Turning a knob on a laser's nose shifts a lens by rack and pinion; this shaft joins knob and pinion. Distances run from the front face of the lens housing. The housing is 52 mm deep and has a 6 mm bore right through, widened to 10 mm for the first 14 mm. The pinion, bore 6, sits between 21.5 and 40.5 mm inside, with its set screw at 36. In front, the shaft passes a 12 mm hole in a cover 37 to 39 mm out; the knob's 10 mm bore runs from 40 to 52 mm out, with its set screw at 46. A wave washer, 1.2 mm high when free and 0.7 mm when pressed, must be held against the housing's rear face so that its friction keeps the setting. Hand torque is at most 0.2 N m. Indoors; 12 a year.

Two bore sizes and a washer to hold at the back call for a stepped shaft, turned in one piece. Stainless 303 turns cleanly and stays bright where the shaft shows beside the knob.

The front part is 9.95 mm thick and runs 52 mm out, to the bottom of the knob's bore. It ends 14 mm inside, where its shoulder meets the step in the housing. From there the shaft is 5.95 mm. Behind the housing a groove, 5 mm in diameter and 0.75 mm wide, takes a retaining clip that presses the wave washer. Shoulder and clip together take up the end play.

Two milled flats, each 8 mm long, lie under the set screws, so burrs do not jam the bores. Taken as a 5.3 mm round at the pinion's flat, the shaft sees 16 × 200 / (π × 5.3³) = 7 MPa.

The model, in CadQuery:

```python
"""Knob shaft."""

import cadquery as cq

EXPANDER_W = 52

JOURNAL, CLIP_Z = 14, EXPANDER_W + 0.75
# (diameter, z)
KNOB_SHAFT = [(0, -52), (9, -52), (9.95, -51.5), (9.95, JOURNAL), (5.95, JOURNAL), (5.95, CLIP_Z), (5, CLIP_Z), (5, CLIP_Z + 0.75), (5.95, CLIP_Z + 0.75), (5.95, CLIP_Z + 2.5), (5, CLIP_Z + 3), (0, CLIP_Z + 3)]
SHAFT_FLATS = [(4.4, (-50, -42)), (2.4, (EXPANDER_W / 2 + 6, EXPANDER_W / 2 + 14))]

result = (
    cq.Workplane("XZ")
    .polyline([(d / 2, z) for d, z in KNOB_SHAFT])
    .close()
    .revolve(360, (0, 0), (0, 1))
)

for height, (z0, z1) in SHAFT_FLATS:
    flat = (
        cq.Workplane("XY")
        .box(6 - height, 10, z1 - z0, centered=(False, True, False))
        .translate((height, 0, z0))
    )
    result = result.cut(flat)
```
